We need the top of a drone motor's turning bell. It joins shaft, magnet ring and propeller, at up to 13,000 rpm. Heights are from the arm's top face, on the shaft axis.

Below it is the upper bearing. Its inner ring, 3 mm outside diameter, ends at z = 4.8 and must be touched alone; windings and outer flange end at the same height. The shaft is 2 mm, knurled to 2.04 from z = 5.2 to 7.4, with a 2.5 mm collar that lands on the cap at z = 7.6. The steel ring that carries the magnet is 18 outside, 16.8 inside, and ends at z = 6.8. The magnet inside it ends at z = 5.2.

The propeller hub stands on top, at z = 7.6. Two M1.6 screws, 5 mm either side of the axis, reach 2.2 mm down. Lift is 1.2 N, and each blade pulls outward with about 50 N. The windings need air. Yearly need: 400,000.

Anything eccentric shakes at 13,000 rpm, so the shaft bore and the spigot for the steel ring are turned in one chucking from 6061 bar. The cap is then faced, drilled and tapped.

The spigot is 16.76 mm, 0.02 mm a side under the ring's bore, which leaves a film for adhesive. Above it a rim 0.8 mm thick covers the ring's end, flush at 18 mm. The plate runs from z = 5.2 to 7.6. Those 2.4 mm hold the 2.2 mm of screw, and the inner face is both the magnet's stop and 0.4 mm clear of the windings.

A hub of 2.8 mm diameter reaches down to z = 4.8. It is smaller than the bearing's inner ring, so it touches nothing that stands still. Lift presses the cap up against the shaft's collar, and the knurl only has to drive.

Four air holes of 3.2 mm lie between the screw holes, with at least 1.2 mm of metal between any two holes.

The part in CadQuery (millimetres):

```python
"""Bell cap."""

import math
import cadquery as cq

BELL_D, BELL_Z, RING_BORE = 18, (0.8, 7.6), 16.8
CAP_Z, CAP_RIM, CAP_HUB_D = 5.2, 0.8, 2.8
CAP_VENTS, CAP_VENT_R, CAP_VENT_D = (60, 120, 240, 300), 4.4, 3.2
STATOR_Z = (1.2, 4.2)
SHAFT_D = 2
BORE_CHAMFER = 0.15
BEARING_FLANGE = (6.2, 0.6)
M16 = 1.6
HUB_R = 5


def polar(r, degrees, x=0.0, y=0.0):
    return x + r * math.cos(math.radians(degrees)), y + r * math.sin(math.radians(degrees))


def cap_profile():
    top, hub_z, spigot = BELL_Z[1], STATOR_Z[1] + BEARING_FLANGE[1], RING_BORE / 2 - 0.02
    return [(SHAFT_D / 2, hub_z), (CAP_HUB_D / 2, hub_z), (CAP_HUB_D / 2 + 0.2, CAP_Z), (spigot - 0.2, CAP_Z), (spigot, CAP_Z + 0.2), (spigot, top - CAP_RIM),
            (BELL_D / 2, top - CAP_RIM), (BELL_D / 2, top - 0.3), (BELL_D / 2 - 0.3, top), (SHAFT_D / 2 + BORE_CHAMFER, top), (SHAFT_D / 2, top - BORE_CHAMFER)]


def make_bell_cap():
    return (
        cq.Workplane("XZ")
        .polyline(cap_profile())
        .close()
        .revolve(360, (0, 0, 0), (0, 1, 0))
        .copyWorkplane(cq.Workplane("XY", origin=(0, 0, CAP_Z)))
        .pushPoints([(-HUB_R, 0), (HUB_R, 0)])
        .circle(M16 / 2)
        .cutBlind(BELL_Z[1] - CAP_Z)
        .copyWorkplane(cq.Workplane("XY", origin=(0, 0, CAP_Z)))
        .pushPoints([polar(CAP_VENT_R, a) for a in CAP_VENTS])
        .circle(CAP_VENT_D / 2)
        .cutBlind(BELL_Z[1] - CAP_Z)
    )


result = make_bell_cap()
```
